The right socket of a below-knee prosthesis holds the wearer's limb by a vacuum of 40 kPa or more and carries 1,800 N and 210 N m at each step; 500 are needed a year, each to another scan. Heights run from the flat face on which the leg's metal anchor stands: the anchor is 46 mm square with R5 corners and 11 mm high, and a round plate, 50 mm across, 7 mm thick and centred 9 mm behind and 9 mm inside the anchor's centre, must lie flush in the bowl at 29 mm, with 10 mm wide posts reaching down to the anchor. In the reference scan the limb is about 125 × 100 mm near the top, the brim waves between 181 and 234 mm, and skin, liner and sweat touch the part.

No two sockets are alike, so a process without tooling fits. The socket is sintered in PA12 straight from the scan, then painted to make it airtight.

Above the foot the thinnest wall is about 2.6 mm. At a mean radius of about 54 mm its section modulus is roughly 23,800 mm³, so 210 N m gives 9 MPa. The rear flare above the anchor sees about 11, and PA12 lasts at about 15. Toward the foot the limb narrows, so the wall thickens to 4.5 mm. Round the anchor the foot is solid, but the limb's outline alone would leave it too thin in one place: at the anchor's front corner on the leg's outer side, some 10 mm up, it curves in to less than 0.5 mm from the anchor's pocket. So thin a skin may sinter with holes or crack, so a round boss builds the outside out there, between heights of about 6 and 18 mm. It is part of a ball of 8.5 mm radius about the centre of the pocket's 5.25 mm corner radius, which leaves 3.2 mm at the corner and at least 2.6 mm where the boss runs out into the outline.

The anchor's pocket leaves 0.25 mm for glue. The socket's rim starts 0.6 mm above the anchor's lower face, so the leg bears on metal and not on nylon. Holes for the posts have 0.8 mm of play, and their upper edges are rounded. The plate's recess has a bevelled mouth, which leads a rim seal in. The brim's edges are rounded to R1 for the skin.

The model, in CadQuery:

```python
"""Socket right."""

import math
import cadquery as cq

ANCHOR_W, ANCHOR_H, ANCHOR_CORNER, ANCHOR_EDGE = 46, 11, 5, 1.5
ANCHOR_PROUD = 0.6  # of the socket's rim, so that the leg below bears on metal only; the gap shows as a seam
POST_H = 11
POST_W = 10
POST_OFFSET = 16.5
POST_PLAY = 0.8
POST_HOLE_R = 2.2
POST_SCREW_PITCH = 10.5
DISC_D = 50
DISC_T = 7
DISC_SHIFT = 9
BOWL_Z = ANCHOR_H + POST_H + DISC_T
GLUE_GAP = 0.25
CORNER_BOSS_R = 8.5  # about the centre of the anchor's front outer corner, where the limb's outline alone would leave under 0.5 of nylon
SOCKET_WALL, FOOT_WALLS = 2.6, {49: 4.5, 64: 3.7, 82: 3.2, 103: 2.9}  # by height: the wall thickens toward the foot, where the moment gathers
BRIM_R, BOWL_R, BEAD_R = 1, 1.5, 1.5
SOCKET_ROWS = [  # height, centre x and y, half length, half width, fullness
    (ANCHOR_PROUD, -0.5, 0.5, 29.5, 29, 4.1), (5, -3, 1.5, 33, 30.5, 3.7), (10, -6, 3.5, 35, 32, 3.1), (15, -9, 6, 37.5, 33.5, 2.7), (21, -11.5, 10, 40, 35.5, 2.5),
    (28, -13, 14, 43.5, 39, 2.4), (37, -13.5, 17, 46.5, 41.5, 2.3), (49, -14, 18, 48.5, 44, 2.3), (64, -14, 16.5, 50.5, 46.5, 2.3), (82, -14, 14, 52.5, 49, 2.3),
    (103, -14, 11, 54.5, 51.5, 2.3), (127, -13, 10, 56.5, 53.5, 2.3), (153, -12, 11.5, 59.5, 54.5, 2.3), (180, -13, 13, 63, 54, 2.3), (208, -13, 15, 65, 52.5, 2.3), (236, -13, 16, 64, 50, 2.3)]
BOWL_ROWS = [(BOWL_Z, -8.5, 9.5, 27.5, 27.5, 2.1), (32.5, -9.5, 13.5, 33, 32.5, 2.2), (39, -12, 17, 38.5, 37, 2.3)]
BRIM = [205, 205, 207, 211, 217, 223, 227, 228, 224, 214, 198, 187, 182, 181, 181, 183, 187, 194, 210, 229, 234, 228, 216, 208]  # height at every 15 deg from the front


def polar(length, degrees):
    return length * math.cos(math.radians(degrees)), length * math.sin(math.radians(degrees))


DISC_CENTRE = (-DISC_SHIFT, DISC_SHIFT)


def posts(height, play=0.0):
    """Two long posts for the screws, joined round the corner by a rib under the plate's widest overhang, and a round post for the duct."""
    end = POST_SCREW_PITCH / 2
    radius = POST_W / 2 + play
    inner, outer = POST_OFFSET - radius, POST_OFFSET + radius
    return (
        cq.Workplane("XY")
        .moveTo(end, outer)
        .lineTo(-end, outer)
        .tangentArcPoint((-outer, end), relative=False)
        .lineTo(-outer, -end)
        .tangentArcPoint((-inner, -end), relative=False)
        .lineTo(-inner, end)
        .tangentArcPoint((-end, inner), relative=False)
        .lineTo(end, inner)
        .tangentArcPoint((end, outer), relative=False)
        .close()
        .moveTo(0, 0)
        .circle(radius)
        .extrude(height)
    )


def anchor_block(play=0.0):
    return (
        cq.Workplane("XY")
        .box(ANCHOR_W + 2 * play, ANCHOR_W + 2 * play, ANCHOR_H, centered=(True, True, False))
        .edges("|Z")
        .fillet(ANCHOR_CORNER + play)
        .faces(">Z")
        .edges()
        .fillet(ANCHOR_EDGE)
    )


def limb_section(z, x, y, half_length, half_width, fullness):
    """A level section of the socket: an ellipse at fullness 2, squarer above."""
    points = []
    for k in range(24):
        c, s = polar(1, 180 + 15 * k)
        reach = (abs(c) ** fullness + abs(s) ** fullness) ** (-1 / fullness)
        points.append((x + half_length * c * reach, y + half_width * s * reach))
    return (
        cq.Workplane("XY", origin=(0, 0, z))
        .spline(points, periodic=True, parameters=list(range(25)), makeWire=True)
        .val()
    )


def brim_face():
    """The wavy ring along which the socket is trimmed: low at the kneecap and the hollow of the knee, high at the sides."""
    _, x, y, *_ = SOCKET_ROWS[-2]
    step = 360 / len(BRIM)
    rims = [[cq.Vector(x, y, height) + cq.Vector(*polar(radius, step * k)) for k, height in enumerate(BRIM)] for radius in (30, 85)]
    return cq.Face.makeRuledSurface(*[cq.Edge.makeSpline(rim, periodic=True, parameters=list(range(len(BRIM) + 1))) for rim in rims])


def make_socket_right():
    lining = BOWL_ROWS + [(z + 1, x, y, *[half - FOOT_WALLS.get(z, SOCKET_WALL) for half in halves], n) for z, x, y, *halves, n in SOCKET_ROWS if z > BOWL_ROWS[-1][0]]
    socket = (
        cq.Workplane(obj=cq.Solid.makeLoft([limb_section(*row) for row in SOCKET_ROWS]))
        .faces("<Z")
        .edges()
        .fillet(BEAD_R)
    )
    socket = socket.cut(cq.Solid.makeLoft([limb_section(*row) for row in lining]))
    socket = socket.faces("|Z").faces(">Z[1]").edges().fillet(BOWL_R)
    socket = socket.cut(cq.Solid.extrudeLinear(brim_face(), cq.Vector(0, 0, 80)))
    socket = socket.faces(">Z").edges().fillet(BRIM_R)

    corner = ANCHOR_W / 2 - ANCHOR_CORNER
    # the boss outside the pocket's thin corner
    socket = socket.union(cq.Workplane("XY", origin=(corner, -corner, ANCHOR_H - ANCHOR_EDGE)).sphere(CORNER_BOSS_R))
    socket = socket.cut(anchor_block(GLUE_GAP))

    disc_r = DISC_D / 2 + GLUE_GAP
    socket = socket.cut(
        cq.Workplane("XY", origin=(*DISC_CENTRE, ANCHOR_H + POST_H - GLUE_GAP)).circle(disc_r).extrude(2 * DISC_T)
    )
    # the O-ring's lead-in
    socket = socket.cut(cq.Solid.makeCone(disc_r, disc_r + 0.5, 1, cq.Vector(*DISC_CENTRE, BOWL_Z - 1)))

    socket = socket.cut(posts(BOWL_Z, POST_PLAY))
    bed = socket.faces("|Z").filter(lambda face: ANCHOR_H + 1 < face.Center().z < BOWL_Z - 1).val()
    rims = [edge for wire in bed.innerWires() for edge in wire.Edges()]
    return socket.newObject(rims).fillet(POST_HOLE_R)  # clear of the posts' roots


result = make_socket_right()
```
